Two of these plates, one on each side of a deadbolt's tail, carry the catch that locks the bolt, so 120,000 are needed a year. They swing on a 6 mm pillar, which is the datum: x runs toward the door's edge, y upward. The catch's tenon, 3.2 mm along x and 2 mm along y, sits at (22.2, −3); a spacer's tenon, 2 by 3.2 mm, at (−1, 8). The bolt may push the catch toward the pillar with 1 kN, shared by both plates. A cam turns about (17, −20.5): a disc 18 mm across, 1.5 mm off its axis, its high side down at rest. It must raise the catch over teeth 2 mm high, and the catch has 4.5 mm of headroom. A 1 mm spring wire hooks in at (11.5, −0.4) and presses the catch down. The case's rear wall is at x = −6.5.

Sliding on a cam and pushing on a pin both call for a hard face, so the plate is 1.5 mm 16MnCr5, blanked and case hardened, then zinc plated.

Each plate carries 500 N. The catch's tenon bears on 2 × 1.5 mm, 167 MPa, and the pillar on 6 × 1.5 mm, 56 MPa. The eye has a 6.2 mm hole in an 11 mm round, which leaves 2.4 mm of wall and clears the rear wall by 1 mm.

The lower edge is a straight belly from (8, −12.1) to (26.5, −13.2). With the cam parked it stands about 0.35 mm clear of the disc. The disc's high side then lifts the plate about 9°, which raises the catch some 3.5 mm: over the teeth, and still inside the headroom.

An ear above the eye holds the spacer. Both tenon slots have 0.1 mm of play for staking, and a 1.6 mm hole takes the spring's end.

The model, in FreeCAD:

```python
"""Tumbler plate.

The origin is not the pillar, which stands at PIVOT: x counts from the cam's axis, y from the foot of the lock's case.
"""

from math import cos, radians, sin
import FreeCAD as App
import Part
from FreeCAD import Vector

SHEET = 1.5
PILLAR_D = 6
PIVOT = (-17, 41)
NOTCH_FLOOR = 37
BRIDGE_W = 4.4
BRIDGE_T = 2
BRIDGE_TENON = 3.2
CATCH, SPACER = (5.2, NOTCH_FLOOR + BRIDGE_T / 2), (-18, 49)  # the two bridges between the plates
EYE_R, HEEL, TOE = 5.5, (-9, 28.9), (9.5, 27.8)  # a cam lifts the straight belly from heel to toe
NOSE_TOP, EAR_R = 40.6, 3.2
HOOK_HOLE, HOOK_HOLE_D = (-5.5, 40.6), 1.6


def polar(r, angle):
    return r * cos(radians(angle)), r * sin(radians(angle))


def disc(center, r):
    return Part.makeCylinder(r, SHEET, Vector(center[0], center[1], 0))


def block(center, width, height):
    return Part.makeBox(width, height, SHEET, Vector(center[0] - width / 2, center[1] - height / 2, 0))


def upright_slot(center, r, straight):
    x, y = center
    low, high = y - straight / 2, y + straight / 2
    a, b = Vector(x + r, low, 0), Vector(x + r, high, 0)
    c, d = Vector(x - r, high, 0), Vector(x - r, low, 0)
    wire = Part.Wire([
        Part.LineSegment(a, b).toShape(),
        Part.Arc(b, Vector(x, high + r, 0), c).toShape(),
        Part.LineSegment(c, d).toShape(),
        Part.Arc(d, Vector(x, low - r, 0), a).toShape(),
    ])
    return Part.Face(wire).extrude(Vector(0, 0, SHEET))


def tumbler_blank():
    """An eye for the pillar, a belly that a cam lifts, a nose for the catch and an ear for the spacer."""
    x, y = SPACER
    dx, dy = polar(EYE_R - 0.05, 220)
    ear = upright_slot(SPACER, EAR_R, 1)
    eye = disc(PIVOT, EYE_R)
    outline = [(PIVOT[0] + dx, PIVOT[1] + dy), HEEL, TOE, (TOE[0], NOSE_TOP), (CATCH[0] - BRIDGE_W / 2, NOSE_TOP),
               (x + EAR_R / 2, y + 1), (x - EAR_R + 0.1, y)]
    points = [Vector(px, py, 0) for px, py in outline]
    body = Part.Face(Part.makePolygon(points + points[:1])).extrude(Vector(0, 0, SHEET))
    corners = [
        e for e in body.Edges
        if e.BoundBox.ZLength > SHEET / 2
        and (e.CenterOfMass.y < HEEL[1] + 0.1 or e.CenterOfMass.x > TOE[0] - 0.1)
    ]
    return body.makeFillet(1, corners).fuse(ear).fuse(eye).removeSplitter()


cutouts = [
    disc(PIVOT, (PILLAR_D + 0.2) / 2),
    disc(HOOK_HOLE, HOOK_HOLE_D / 2),
    block(CATCH, BRIDGE_TENON + 0.1, BRIDGE_T + 0.1),
    block(SPACER, BRIDGE_T + 0.1, BRIDGE_TENON + 0.1),
]

result = tumbler_blank().cut(cutouts)
Part.show(result)
```
